- Carries the optical head of a lens 4.375 mm forward without turning, and moves the camera's rangefinder roller equally. Sizes z run forward from the camera flange, at infinity.
- Roller: 2 N, at z -6.5, 18.1 mm from the axis.
- Surrounding sleeve, z 5.7–19: four-start left-hand thread, lead 8 mm, 15° flanks, 37.6 mm bore, 38.8 mm root. It turns 180° and advances 0.375 mm.
- Mount bore behind z 3.8: 39.2 mm.
- Fixed key at 180°: 3.92 mm wide, z 4.1–5.1, tip at 17.7 mm radius, its corners rounded 0.3 mm.
- Head: 32.44 mm seat, clamped between a shim at z 14 and a 33.9 mm lock ring at z 8.5. A 3 mm screw head at 180°, z 11.9 ± 0.5, out to 17.3 mm radius, enters from the front and stops the head turning.
- Loads: 150 N sideways at z 42.5, 1.5 N m twist.
- Stray light inside must be absorbed.

One tube does both jobs, so roller and glass always move alike. It is turned from brass C360, which runs well in a greased thread, and lapped to its sleeve with 0.01 mm end play. The thread stands 0.05 mm clear at crest and root to hold grease.

Thread from z -0.5 to 13 gives about 7 mm of engagement at infinity and 11 mm at closest focus. The rear end is a plain ring 1.2 mm thick, flat and bare for the roller. The rest, apart from the thread, is blackened.

Inside, a land of 32.5 mm bore and 5.5 mm length centres the head and takes the clamp on both ends.

The keyway is 4 mm wide, with its floor at 17.6 mm radius and 0.5 mm of wall beneath. The twist puts 82 N on the key. Its rounded corners leave 0.64 mm of flat against the solid metal below the thread, which takes about 130 MPa. A 3.08 mm notch, open at the front, takes the screw head over the whole shim range.

The part in CadQuery (millimetres):

```python
"""Cam helicoid."""

from math import radians, tan
import cadquery as cq

RUN = 0.04
EDGE = 0.2  # chamfer
PEG_HEAD_D = 3
LEAD, STARTS, FLANK = 8, 4, 15
HELIX_ROOT, HELIX_DEPTH, HELIX_PLAY = 18.75, 0.6, 0.05  # the play at crest and root holds the grease
LAP = 0.01  # end play on the thread's flanks: sleeve and tube are lapped together and stay a set
GROOVE_TIP = round((LEAD / STARTS + LAP) / 2 - (HELIX_DEPTH + HELIX_PLAY) * tan(radians(FLANK)), 3)
HELIX_Z = (-0.5, 13)
KEY_AT = 180
KEY_W = 4
KEY_R = 17.7
KEYWAY_Z = (-0.6, 5.4)
GUIDE_Z = 11.9  # the screw that keys the head in the tube
CAM_R, CAM_BORE, CAM_Z, CAM_STEP_R, CAM_STEP_Z = 18.7, 17.5, -6.5, 17.1, -4.2
SEAT_R, SEAT_Z = 16.25, (8.5, 14)  # seat of the optical head
SHIM_RANGE = 0.5
TUBE_SLOTS = [(KEY_W, KEY_R - 0.1, *KEYWAY_Z), (PEG_HEAD_D + 2 * RUN, 16, GUIDE_Z - SHIM_RANGE - 0.2, 15)]  # keyway and notch: width, floor, centres of the ends


def helix_grooves(body, root, crest, z0, z1, phase):
    """The helicoid's grooves from z0 to z1; one of them crosses angle 0 at z = phase."""
    pitch, mouth = LEAD / STARTS, GROOVE_TIP / 2 + abs(crest - root) * tan(radians(FLANK))
    turn = (
        cq.Workplane("XZ")
        .polyline([(root, -GROOVE_TIP / 2), (crest, -mouth), (crest, mouth), (root, GROOVE_TIP / 2)])
        .close()
        .sweep(cq.Wire.makeHelix(LEAD, LEAD, root, lefthand=True), isFrenet=True, clean=False)
    )
    for k in range(int((z0 - LEAD) // pitch), int(z1 // pitch) + 2):
        body = body.cut(turn.translate((0, 0, phase + k * pitch)), clean=False)
    return body


crest, (start, end) = HELIX_ROOT + HELIX_DEPTH, HELIX_Z
tube = (
    cq.Workplane("XZ")
    .polyline([
        (CAM_BORE, CAM_Z),
        (CAM_R - EDGE / 2, CAM_Z),
        (CAM_R, CAM_Z + EDGE / 2),
        (CAM_R, start - 0.6),
        (crest, start),
        (crest, end),
        (CAM_R, end),
        (CAM_R, SEAT_Z[1] - EDGE),
        (CAM_R - EDGE, SEAT_Z[1]),
        (SEAT_R + EDGE, SEAT_Z[1]),
        (SEAT_R, SEAT_Z[1] - EDGE),
        (SEAT_R, SEAT_Z[0]),
        (CAM_STEP_R, SEAT_Z[0]),
        (CAM_STEP_R, CAM_STEP_Z + 0.4),
        (CAM_BORE, CAM_STEP_Z),
    ])
    .close()
    .revolve(360, (0, 0), (0, 1))
)
tube = helix_grooves(tube, HELIX_ROOT, crest + HELIX_PLAY, start - 0.6, end, 0)
for width, floor, rear, front in TUBE_SLOTS:
    slot = (
        cq.Workplane(cq.Plane((floor, 0, (rear + front) / 2), (0, 0, -1), (1, 0, 0)))
        .slot2D(front - rear + width, width)
        .extrude(4)
        .rotate((0, 0, 0), (0, 0, 1), KEY_AT)
    )
    tube = tube.cut(slot)

result = tube
```
